Technicians calibrate a pipette by moving the plunger's upper stop, a plug inside the head of the volume screw. Depths are from that screw's top face.

- The screw has an M6 × 0.75 thread from 5.2 to 14.5 mm deep, and a smooth 6.2 mm bore above it.
- The stop face is nominally 12.45 mm deep and must adjust at least 0.5 mm either way.
- The plunger rod is a hexagon, 3 mm across flats, whose shoulder strikes the stop face from below. Its round neck, 2.5 mm, passes up through the plug.
- Springs hold the shoulder against the plug with up to 9 N; pulling off the push button raises this to 65 N.
- A tubular key reaches the plug from above, round the neck.
- The setting must hold by friction, without adhesive, through use and steam at 121 °C.
- Yearly need: 5,000.

The plug is turned from brass bar in one setting, then slotted and nickel plated. Its 2.6 mm bore passes the rod's neck but not the hexagon. The two meet over 7.8 − 5.3 = 2.5 mm², so 65 N gives 26 MPa, which brass bears easily.

An O-ring keeps the setting. It is 1 mm thick and sits on a 4.5 mm groove floor inside the 6.2 mm bore, a gap of 0.85 mm, so it is squeezed 15%. The groove starts 8 mm up, just above the thread. From the nominal position the plug can go down 0.75 mm before the groove leaves the smooth bore, and up 1.45 mm before it is flush.

The slot across the top is 1.6 mm wide and 1 mm deep, and the rod's neck leaves both halves free for a tubular key. One turn moves the stop 0.75 mm. A 0.5 mm chamfer starts the thread.

The part in CadQuery (millimetres):

```python
"""Calibration plug. The plunger's upper stop: a tubular key sets it at calibration, and an O-ring's friction keeps it set.

Z runs up from the stop face, which is nominally 12.45 mm below the screw's top face.
"""

import cadquery as cq

PLUG_D = 6
PLUG_H = 11
PLUG_THREAD = 8
PLUG_GROOVE = 4.5
PLUG_GROOVE_W = 1.3
PLUG_SLOT = 1.6
PLUG_SLOT_H = 1
ROD_BEARING = 2.6


plug = (
    cq.Workplane("XY")
    .circle(PLUG_D / 2)
    .extrude(PLUG_THREAD)
    .faces("<Z")
    .edges()
    .chamfer(0.5)
    .faces(">Z")
    .workplane()
    .circle(PLUG_GROOVE / 2)
    .extrude(PLUG_GROOVE_W)
    .faces(">Z")
    .workplane()
    .circle(PLUG_D / 2)
    .extrude(PLUG_H - PLUG_THREAD - PLUG_GROOVE_W)
    .faces(">Z")
    .workplane()
    .hole(ROD_BEARING)
    .faces(">Z")
    .workplane()
    .rect(PLUG_D + 1, PLUG_SLOT)
    .cutBlind(-PLUG_SLOT_H)
)

result = plug
```
